This part closes the top of a robot's chest, carries a circuit board and lets the leads through. x is rearward from the neck's yaw axis, y from the middle.

- Supports, level on top: front frame x 5 to 8, y 8 to 16.5 on each side, rear frame x 26 to 29, y ±16.5, and a pad to x = 33, y ±6. M1.6 threads at (6.5, ±13.5) and (30, ±3.5).
- A 19 mm servo horn turns about the yaw axis, partly at this part's height. The servo's lead, 1.2 mm thick, rises at x = 18, beside three 0.8 mm wires from a second neck servo.
- Board above on 3 mm spacers, M1.6 screws at (26.6, ±12) that reach 2 mm in. It sheds about 0.55 W (estimate) through a soft pad.
- Shoulder cover: 1.4 mm screws from below at (9.8, ±14).
- On each side, plugs need a 3.3 × 7.2 mm passage at (14, 11.3). The leg's leads leave over the edge in a 2.5 mm sleeve, 30° rearward.
- Indoors. 5 a year.

Everything here is a hole or an outline in one flat plate, so I laser cut it from 6061-T6 aluminium and drill the screw holes in a jig. Aluminium also spreads the board's heat, which a printed lid would hold in.

The plate is 2.5 mm thick, enough for the board screws' 2 mm of thread. It covers both frames, and a tapered tongue reaches back onto the pad. A 10 mm radius cut round the yaw axis clears the horn by 0.5 mm. A 3 mm slot runs rearward from it, open at the front, so the servo's lead can be laid in instead of threaded.

The side windows are 3.4 × 7.4 mm, to pass the plugs already fitted to their leads. Their corner radius is 0.2 mm, which the laser can follow; one of 0.8 mm would bite 0.23 mm into each corner of a 3.3 × 7.2 mm plug. At 0.2 mm the corners clear the plug by only 0.02 mm, less than a laser holds, so I try each window with a plug and file the corners where it binds. The file also blunts the sharp tip where window and notch meet, beside the leads. Notches 2.55 mm wide, open at the edges, seat the leg sleeves at the 30° their leads need. The four frame screws are countersunk and lie flush.

CAD program (build123d, mm):

```python
"""Chest top. The neck's yaw axis stands at x = -48 here, so add 48 for x from that axis; the underside is z = 0."""

import math
from build123d import *

CLEAR = {1.6: 1.8, 2: 2.2}
SINK = {1.6: 3.2, 2: 4.5}
RUNNING = 0.05
CHEST_FRONT = -43
CHEST_REAR = -19
CHEST_HALF = 16.5
FRAME_T = 3
CHEST_Z = 6.5
CHEST_T = 2.5
PAD_X = -15
TOP_OVERHANG = 0.7
TOP_SCREWS = [(x, s * y) for x, y in ((CHEST_FRONT + FRAME_T / 2, 13.5), (-18, 3.5)) for s in (-1, 1)]
CAPE_SCREWS = [(-38.2, s * 14) for s in (-1, 1)]
LEAD_WINDOW, LEAD_WINDOW_SIZE = (-34, 11.3), (3.4, 7.4)  # for the legs' plugs, whose square corners need the small radius below
LEG_NOTCH, LEG_NOTCH_ANGLE = (-32.3, 12.1), 30  # from the window outward and back, for the leads of a foreleg
LEG_SLEEVE = (2.5, 1.7, 7)
DRIVER_X = -25.3
DRIVER_HOLES = [(3.9, -12), (3.9, 12)]
NECK_X = -48
HORN_R = 9.5
Z = Vector(0, 0, 1)
BELOW = (Align.CENTER, Align.CENTER, Align.MAX)
CUT = Mode.SUBTRACT


def polar(r, angle):
    return r * math.cos(math.radians(angle)), r * math.sin(math.radians(angle))


def facing(point, out, x_dir=None):
    return Location(Plane(origin=point, x_dir=x_dir, z_dir=out))


def contour(*corners):
    """A polygon through (u, v) or (u, v, corner radius)."""
    with BuildSketch() as sketch:
        area = sum(a[0] * b[1] - a[1] * b[0] for a, b in zip(corners, corners[1:] + corners[:1]))
        Polygon(*[c[:2] for c in (corners if area > 0 else corners[::-1])], align=None)
        for u, v, radius in (c for c in corners if len(c) == 3):
            fillet(sketch.vertices().sort_by_distance((u, v, 0))[0], radius)
    return sketch.sketch


def block(xs, ys, zs, mode=Mode.ADD):
    with Locations((sum(xs) / 2, sum(ys) / 2, sum(zs) / 2)):
        Box(*[abs(b - a) for a, b in (xs, ys, zs)], mode=mode)


def drill(spots, out, d, depth):
    with Locations(*[facing(spot, out) for spot in spots]):
        Cylinder(d / 2, depth, align=BELOW, mode=CUT)


def countersink(spots, out, d, depth, mouth):
    with Locations(*[facing(spot, out) for spot in spots]):
        Cone(d / 2, mouth / 2, (mouth - d) / 2, align=BELOW, mode=CUT)
    drill(spots, out, d, depth)


def sunk(spots, out, d, depth):
    """Clearance holes for countersunk screws."""
    countersink(spots, out, CLEAR[d], depth, SINK[d])


def leg_notch(s, along):
    """A point on the axis of the notch for a foreleg's leads."""
    y, x = polar(along, LEG_NOTCH_ANGLE)
    return Vector(LEG_NOTCH[0] + x, s * (LEG_NOTCH[1] + y), CHEST_Z + CHEST_T / 2)


with BuildPart() as top:
    block((CHEST_FRONT - TOP_OVERHANG, CHEST_REAR), (-CHEST_HALF, CHEST_HALF), (0, CHEST_T))
    extrude(contour((CHEST_REAR, -7.5), (PAD_X, -6, 1), (PAD_X, 6, 1), (CHEST_REAR, 7.5)), CHEST_T)
    drill([(NECK_X, 0, CHEST_T)], Z, 2 * HORN_R + 1, CHEST_T)
    with BuildSketch():
        with Locations((NECK_X + HORN_R + 3, 0)):
            SlotOverall(14, 3)  # open, for the leads of both neck servos
        with Locations(*[(LEAD_WINDOW[0], s * LEAD_WINDOW[1]) for s in (-1, 1)]):
            RectangleRounded(*LEAD_WINDOW_SIZE, 0.2)  # filed where a plug binds
        for s in (-1, 1):
            SlotCenterPoint(tuple(leg_notch(s, 5))[:2], tuple(leg_notch(s, 0))[:2], LEG_SLEEVE[0] + RUNNING)
    extrude(amount=CHEST_T, mode=CUT)
    sunk([(x, y, CHEST_T) for x, y in TOP_SCREWS], Z, 1.6, CHEST_T)
    drill([(x, y, CHEST_T) for x, y in CAPE_SCREWS], Z, CLEAR[1.6], CHEST_T)
    drill([(DRIVER_X + x, y, CHEST_T) for x, y in DRIVER_HOLES], Z, 1.6, CHEST_T)

result = top.part
```
